- Joins the supply terminal of a 10 A, 250 V switch to its stationary contact tip.
- Datum: the tip's axis, on the floor of the switch housing; x to the right.
- Tip: a bought rivet with a 3.5 mm head and a 2 mm shank, struck by the moving contact and then held with about 2 N.
- Terminal: a brass block behind the floor, from x −14 to x −4 and 8 high, joined by a 2.5 mm copper rivet at x −8.
- Cover: a strut, 2 wide and 3.4 high, stands 0.7 in front of the floor at x −12, to keep the terminal in its pocket.
- Housing: inside walls at x ±14.5. A round recess in the floor at the datum, 3.5 across and 0.7 deep, takes the tip's riveted end.
- Other live metal: nearest edge 6.8 below the tip's axis and 1.9 in front of the floor. Keep 3 mm away.
- 100,000 a year.

Tip, terminal and strut all lie on one line against one floor, so a flat strip does the job with no bends. It is brass, 0.6 mm thick, pierced and blanked across the strip, then tumbled.

The strip is 7 mm wide. Between tip and terminal that gives 4.2 mm², or 2.4 A/mm² at 10 A. Half that width, 3.5 mm, leaves more than 3 mm to the live metal below.

It runs from 3.5 mm beyond the tip to x −14, the terminal's far edge. The tail past the rivet gives the strut something to hold: with 0.6 mm of strip under a strut at 0.7, the terminal can lift by only 0.1.

Two holes take the rivets, 2 mm for the tip and 2.6 for the terminal. The corners are rounded to R1.

The part in CadQuery (millimetres):

```python
"""Fixed contact."""

import cadquery as cq

BRONZE = 0.6
CONTACT_SHANK = 2
FIXED_W, FIXED_L, FIXED_END, FIXED_TAIL, FIXED_R = 7, 8, 3.5, 6, 1
RIVET_HOLE = 2.6

result = (
    cq.Workplane("XY")
    .box(FIXED_END + FIXED_L + FIXED_TAIL, FIXED_W, BRONZE, centered=(False, True, False))
    .translate((-FIXED_L - FIXED_TAIL, 0, 0))
    .edges("|Z")
    .fillet(FIXED_R)
    .cut(cq.Workplane("XY").circle(CONTACT_SHANK / 2).extrude(BRONZE))
    .cut(cq.Workplane("XY").center(-FIXED_L, 0).circle(RIVET_HOLE / 2).extrude(BRONZE))
)
```
